- The piece a finger lifts to unlatch and raise a robot's lid.
- It fills the upper part of an opening in the lid's curved front, 140 wide at the bottom, 138 at the top and 30 high, with top corners of radius 11. Fingers need 14 mm free below it.
- Datum: the opening's top edge. The latch lever pivots 24 above it and about 32 behind the lid's face, and turns 3.5°, which carries this piece up and outward.
- The lever's flat web, 2 mm thick, lies 16 behind the face. Its two 3.2 mm holes are 16 either side of the middle, 7 below the datum.
- Pull: 30 N upward, perhaps at one end.
- It should follow the lid's surface. Wet hands, daily use. 1,500 a year.

A lift of 3.5° at 32 mm from the pivot raises the face by 32 × tan 3.5° = 2.0 mm. I leave 2.1 above the paddle. At each end 0.8 stays free near the bottom. The paddle's ends lean more than the opening's sides, so ends drawn only 0.8 in from the opening's outline would leave 0.3 there, which the scatter of two such long mouldings can use up, and the paddle would then rub. They are drawn 1.3 in. The paddle is 11.9 high, so 16 mm of the opening stays free for fingers.

The face copies the lid's curve, sunk by 0.4 mm, and is 2.5 thick. Injection moulding in PC-ABS gives that curve and the fixings in one shot. The long lower edges, on which wet fingers pull every day, would be sharp if left plain, so they are rounded by 0.5 mm. The rounding runs on round the whole rim, and the lower corners, with their radius of 1 mm, leave little room for more.

Two tapered bosses of 8 mm reach back to the lever's web. Their pilots take 2.9 mm thread-forming screws from behind, so nothing shows in front.

A pull at one end bends the strip beyond its boss: 30 × (69 − 16) = 1,590 N mm on a section of 2.5 × 11.9, or 27 MPa. PC-ABS bears that.

The same pull decides the bosses' size. It loads the nearer one with 30 × (69 + 16) / 32 = 80 N, about 14.5 mm from the web, which makes 1,160 N mm. On a boss of 5.8 mm less the pilot that would be 62 MPa, and PC-ABS yields at about 50. So the bosses are 8 mm at the web, which brings the stress down to 23 MPa. Their walls are then 2.9 mm, thicker than the face, which may sink over them: it gets a light texture, and the first mouldings must be looked at for marks that still show.

CAD program (build123d, mm):

```python
"""Paddle. It is drawn in its place on the lid: x runs along it, -y out of the face, z up. The opening's top edge, the datum, is at z = -60."""

import functools
import math
from bisect import bisect
from itertools import accumulate
from build123d import *

NECK_TOP = 213
SEAM_Y, FLAT_BACK = 35, 80
LEAN = 0.012  # by which the body's sides close in toward its front
REAR_LEAN = 0.052  # the same toward its rear
BODY_RINGS = [(226, 292, 262, NECK_TOP + 0.5, 0, 2.75, 3.8), (234, 297, 269, 246, 0, 2.6, 4.35), (227, 287, 261, 522, 0.15, 2.5, 2.9), (222, 275, 251, 540, 0.15, 2.55, 2.9)]
LID_SLOPE = 5
LID = Location((0, SEAM_Y, 662), (LID_SLOPE, 0, 0))  # the lid's pieces are drawn from the middle of its top face
SEAT_Z = -25  # top edge of the collar, the lid's sloping wall
HANDLE_RIM = (217.5, 260, 2.55, 3.55)  # half width, front, powers
HANDLE_LEAN = 0.012
LATCH_W = 140
LATCH_Z = (-90, -60)
PADDLE_Z = -74
BACK_DRAFT = 2
RIM_BACK = (LID.inverse() * Pos(0, SEAM_Y + BODY_RINGS[3][2], BODY_RINGS[3][3] + BODY_RINGS[3][4] * (BODY_RINGS[3][1] + BODY_RINGS[3][2]))).position
COLLAR_BACK = RIM_BACK.Y - (SEAT_Z - RIM_BACK.Z) * math.tan(math.radians(BACK_DRAFT))
LEVER_WEB = -256
PADDLE_GAP = 2.1
PADDLE_SIDE = 1.3  # from the opening's outline to the paddle's ends; these lean more, so that 0.8 stays free near the bottom
PADDLE_SCREWS = (-16, 16)
PADDLE_SCREW_Z = -67
Y = Vector(0, 1, 0)
CUT = Mode.SUBTRACT


def front_view(y):
    """A sketch plane at y with x to the right and z up; it extrudes toward -y."""
    return Plane.XZ.offset(-y)


def rod(d, at, way, length, draft=0):
    """A cylinder from a point along a way; with draft it narrows."""
    plane = Plane(origin=at, z_dir=way)
    if draft:
        return Solid.make_cone(d / 2, d / 2 - length * math.tan(math.radians(draft)), length, plane)
    return Solid.make_cylinder(d / 2, length, plane)


def holes(d, places, way, length, draft=0):
    add([rod(d, at, way, length, draft) for at in places], mode=CUT)


def outline(*corners):
    """A face through corners (u, v) or (u, v, radius)."""
    face = Face(Wire.make_polygon([c[:2] for c in corners]))
    for c in corners:
        if len(c) > 2:
            face = face.fillet_2d(c[2], [face.vertices().sort_by_distance((*c[:2], 0))[0]])
    return face if face.normal_at().Z > 0 else -face


def mirrored(*half):
    """The corners of an outline whose right half is given."""
    return [*half, *[(-c[0], *c[1:]) for c in half[::-1]]]


def prism(plane, face, length):
    return Solid.extrude(plane * face, plane.z_dir * length)


def quarter(a, b, p, q, flat=0, lean=0, count=12):
    """Evenly spaced points of a quarter oval from (a, 0) to (flat, b), and their step."""
    fine = []
    for k in range(301):
        u, v = math.cos(k * math.pi / 600) ** (2 / p) * (k < 300), math.sin(k * math.pi / 600) ** (2 / q)
        fine.append(Vector(flat + (a - flat - lean * b * v) * u, b * v))
    run = [0, *accumulate((n - m).length for m, n in zip(fine, fine[1:]))]
    spots = [(bisect(run, s := run[-1] * k / count) - 1, s) for k in range(1, count)]
    return [fine[0], *(fine[i] + (fine[i + 1] - fine[i]) * ((s - run[i]) / (run[i + 1] - run[i])) for i, s in spots), fine[-1]], run[-1] / count


def half_oval(a, b, p, q, way, place, flat=0, lean=0):
    """The edges of a front (way -1) or rear (way 1) half oval, counter-clockwise; place turns a plan point into a point in space."""
    points, step = quarter(a, b, p, q, flat, lean)
    at = lambda s, v: place(s * v.X, way * v.Y)
    spline = lambda through, *ends: Edge.make_spline(through, [(place(u, v) - place(0, 0)) * step for u, v in ends], parameters=list(range(len(through))), scale=False)
    first, last = [at(way, v) for v in points], [at(-way, v) for v in points[::-1]]
    if not flat:
        return [spline(first + last[1:], (-way * lean, way), (-way * lean, -way))]
    return [spline(first, (-way * lean, way), (-way, 0)), Edge.make_line(first[-1], last[0]), spline(last, (-way, 0), (-way * lean, -way))]


def body_ring(ring, inset=0, way=0, lift=0):
    """A ring round the robot's body, on whose top one the lid lies; with a way, only its front or rear half."""
    half, front, rear, z, rise, p, q = ring
    place = lambda u, v: Vector(u, SEAM_Y + v, z + lift + rise * (v + front))
    halves = {-1: half_oval(half - inset, front - inset, p, q, -1, place, lean=LEAN), 1: half_oval(half - inset, rear - inset, 2, 5 if rise else 4, 1, place, FLAT_BACK, REAR_LEAN if rise else LEAN)}
    if not way:
        return Wire(halves[-1] + halves[1])
    return Wire([*halves[way], Edge.make_line(place(-way * (half - inset), 0), place(way * (half - inset), 0))])


def seat_ring(inset=0, z=SEAT_Z):
    """The top edge of the collar, the lid's sloping wall."""
    half, front, p, q = HANDLE_RIM
    place = lambda u, v: Vector(u, v, z)
    return Wire(half_oval(half - inset, front - inset, p, q, -1, place) + half_oval(half - inset, COLLAR_BACK - inset, 2, 4, 1, place, FLAT_BACK, HANDLE_LEAN))


def ruled(*wires):
    return Solid.make_loft(list(wires), ruled=True)


@functools.cache
def collar_body(inset=0, top=SEAT_Z):
    rim = LID.inverse() * body_ring(BODY_RINGS[3], inset)
    return ruled(rim, seat_ring(inset, top))


def latch_opening(grow=0, z0=LATCH_Z[0]):
    w, z1 = LATCH_W / 2 + grow, LATCH_Z[1] + grow
    return prism(front_view(-255), outline(*mirrored((w, z0, 4 if z0 == LATCH_Z[0] else 1), (w - 1, z1, 11))), 50)


with BuildPart() as paddle:
    face = latch_opening(-PADDLE_SIDE, PADDLE_Z + PADDLE_GAP - PADDLE_SIDE).moved(Pos(0, 0, PADDLE_SIDE - PADDLE_GAP))
    add((face & collar_body().moved(Pos(0, 0.4, 0))) - collar_body().moved(Pos(0, 2.9, 0)))
    fillet([edge for edge in paddle.edges() if abs(edge.center().Z - PADDLE_Z) < 0.01 and edge.length > 10], 0.5)  # the fingers pull here; it runs on round the rim
    add([rod(8, (x, LEVER_WEB - 2, PADDLE_SCREW_Z), -Y, 20, -0.7) & collar_body().moved(Pos(0, 2, 0)) for x in PADDLE_SCREWS])
    holes(2.3, [(x, LEVER_WEB - 2, PADDLE_SCREW_Z) for x in PADDLE_SCREWS], -Y, 13, 0.5)

result = paddle.part
```
